- Clamps the edge of a 1.2 mm fabric membrane, airtight, along the inside of a press drum's dished end.
- Datum: the weld between cylinder and dished end; lengths follow the inside surface toward the axis.
- Surface: 35 mm straight at radius 1,000 mm, then a knuckle of 200 mm, then a crown of 2,000 mm.
- Holes of 11 mm in the drum's end: the first at 25 mm, then every 50 mm up to 975 mm. The one at 675 mm is missing, because a ring is welded outside.
- Neighbours in the clamp line: a straight strip that ends 1 mm before the datum, and a curved one whose edge lies 165 mm from the axis.
- Air at 1.5 bar works under one side of the membrane's edge.
- It goes in through a hatch of 800 × 600 mm. Must, skins and caustic wash touch it.
- 80 a year.

A membrane edge leaks where its clamp lifts between screws. The critical place is the missing hole, where the screws are 100 mm apart. Air under half the strip's width pushes with 0.15 × 15 = 2.25 N/mm. A bar of 30 × 6 mm with its long edges rounded to 2.5 mm then bends by 5 × 2.25 × 100⁴ / (384 × 200,000 × 507) = 0.03 mm, far less than the cloth's thickness.

The strip is laser cut from stainless 304 and rolled to knuckle and crown. Rolling one way is enough: across 30 mm the drum's end curves by at most 15² / 2,000 = 0.11 mm, which the cloth takes up. The 19 holes of 11 mm, for M10 screws, are drilled in a jig after rolling, so that bending can't shift them. Electropolishing leaves a smooth surface for washing.

Air lifts the cloth and folds it over the strip's long edges at every pressing. Square edges would wear through it, so all four are rounded to 2.5 mm, like those of the straight strip, before the strip is rolled.

It starts 1 mm past the weld and ends 167 mm from the axis, which leaves 2 mm to each neighbour.

The part in build123d (millimetres):

```python
"""Head strip. z runs along the drum's axis from the drum's middle, so that the weld lies at z = 1750; x is the distance from the axis."""

from math import asin, cos, pi, sin
from build123d import *

DRUM_R = 1000  # inside
SHELL_HALF = 1750
HEAD_FLANGE, KNUCKLE_R, CROWN_R = 35, 200, 2000  # torispherical head, DIN 28011
SKIRT_R = 505
CLAMP_PITCH = 50
CLAMP_HOLE = 11
MEMBRANE_T = 1.2
STRIP_W = 30
STRIP_T = 6
STRIP_EDGE_R = 2.5
BOW_R = 150
KNUCKLE_X = SHELL_HALF + HEAD_FLANGE
CROWN_ARC = asin((DRUM_R - KNUCKLE_R) / (CROWN_R - KNUCKLE_R))
CROWN_X = KNUCKLE_X - (CROWN_R - KNUCKLE_R) * cos(CROWN_ARC)  # centre of the crown's sphere
KNUCKLE_END = HEAD_FLANGE + KNUCKLE_R * (pi / 2 - CROWN_ARC)  # along the inside, from the girth weld
CUT = Mode.SUBTRACT


def spot(point, way, across=None):
    """A place whose z points along way."""
    return Plane(origin=point, x_dir=across, z_dir=way).location


def pierce(places, d, reach=30):
    """A hole through whatever lies within reach of each place."""
    with Locations(*places):
        Cylinder(d / 2, 2 * reach, mode=CUT)


def run_to(r):
    """Length along the inside of a head from the girth weld to radius r."""
    return KNUCKLE_END + CROWN_R * (CROWN_ARC - asin(r / CROWN_R))


def meridian(run, out=0):
    """(z, radius) so far along the inside of a head, and so far outside it."""
    if run <= HEAD_FLANGE:
        return SHELL_HALF + run, DRUM_R + out
    if run <= KNUCKLE_END:
        a = (run - HEAD_FLANGE) / KNUCKLE_R
        return KNUCKLE_X + (KNUCKLE_R + out) * sin(a), DRUM_R - KNUCKLE_R + (KNUCKLE_R + out) * cos(a)
    a = CROWN_ARC - (run - KNUCKLE_END) / CROWN_R
    return CROWN_X + (CROWN_R + out) * cos(a), (CROWN_R + out) * sin(a)


def on_head(run, bearing, out=0):
    """A place on a head, turned by bearing about the drum's axis, with its own z along the outward normal and its x toward the rim."""
    (z, r), (z1, r1) = meridian(run, out), meridian(run, out + 1)
    return Rot(0, 0, bearing) * spot((r, 0, z), (r1 - r, 0, z1 - z), (z1 - z, 0, r - r1))


def head_section(inner, outer, start, stop):
    """A band that follows the head's flange, knuckle and crown."""
    with BuildSketch(Plane.XZ) as sketch:
        with BuildLine():
            for out in (inner, outer):
                runs = (start, HEAD_FLANGE, KNUCKLE_END / 2, KNUCKLE_END, (KNUCKLE_END + stop) / 2, stop)
                points = [meridian(run, out)[::-1] for run in runs]
                Line(*points[:2])
                ThreePointArc(*points[1:4])
                ThreePointArc(*points[3:])
            for run in (start, stop):
                Line(meridian(run, inner)[::-1], meridian(run, outer)[::-1])
        make_face()
    return sketch.sketch


HEAD_RUNS = [run for run in range(CLAMP_PITCH // 2, int(run_to(BOW_R + STRIP_W)), CLAMP_PITCH) if abs(run - run_to(SKIRT_R)) > CLAMP_PITCH / 2]

with BuildPart() as part:
    extrude(head_section(-MEMBRANE_T - STRIP_T, -MEMBRANE_T, 1, run_to(BOW_R + STRIP_W / 2 + 2)), STRIP_W / 2, both=True)
    long_edges = [edge for edge in part.edges() if abs(edge.center().Y) > STRIP_W / 2 - 0.1 and edge.length > STRIP_T + 1]
    fillet(long_edges, STRIP_EDGE_R)  # the cloth folds over them
    pierce([on_head(run, 0) for run in HEAD_RUNS], CLAMP_HOLE)

result = part.part
```
